An electrostatic chuck clamps a 150 mm silicon wafer through 0.4 mm of alumina (permittivity 9). It needs two poles, at +2 kV and −2 kV, buried between two alumina plates that are bonded with glass at high temperature. Design the pole; 80 a year.

Positions are from the chuck's axis, with x along the line that parts the poles:
- Plates: 146 mm across, with a flat 67 mm from the axis. The poles must keep 3 mm from the plates' outer edge.
- Three 2.5 mm holes for lifting pins, on a 15 mm radius at 0°, 120° and 240°.
- A 1.5 mm helium hole at (33, 0).
- A 2 mm contact pin touches each pole from below at (28.6, ±16.5).
- Depth available: 0.2 mm, the depth of the pocket in the lower plate.
- Shallow gas grooves take 14 cm² off the clamping area.
- Helium lifts the wafer with 24 N; the clamp should have at least three times that.

Force grows with area, so each pole is a half disc as large as the margin allows: 128 mm across, 64 mm in radius against the flat at 67. At 2 kV the pressure is ½ x 8.85e-12 x (9 x 2000/0.0004)² = 9 kPa. Two poles of about 60 cm², less the 14 cm² of grooves, then pull some 95 N with perfect contact, nearly four times the helium's lift.

The poles lie 5 mm apart, which puts 0.8 kV on each millimetre and leaves 1.75 mm of insulation beside the helium hole. Round each pin hole the foil is cut back to 7 mm diameter. The ends of the straight edge are rounded by 3 mm, as the field crowds at points.

Molybdenum survives the glass bonding and, like alumina, expands little. Foil of 0.2 mm is laser cut. The pin pattern is symmetrical about the parting line, so one shape, turned over, makes both poles.

The model, in OpenSCAD:

```openscad
// Chuck electrode.

$fn = 360;

WAFER_D = 150;
CHUCK_D = WAFER_D - 4;
CHUCK_FLAT = 67;
FOIL_D = 2 * CHUCK_FLAT - 6;
FOIL_T = 0.2;
FOIL_GAP = 5;
PINS = [for (k = [0:2]) 15 * [cos(120 * k), sin(120 * k)]];

CORNER_R = 3;
PIN_HOLE_R = 3.5;

// One pole of the clamping electrode.
module foil() {
    difference() {
        offset(r = CORNER_R) offset(delta = -CORNER_R)
            difference() {
                circle(d = FOIL_D);
                translate([-CHUCK_D / 2, FOIL_GAP / 2 - CHUCK_D])
                    square(CHUCK_D);
            }
        for (spot = PINS)
            translate(spot) circle(PIN_HOLE_R);
    }
}

linear_extrude(FOIL_T) foil();
```
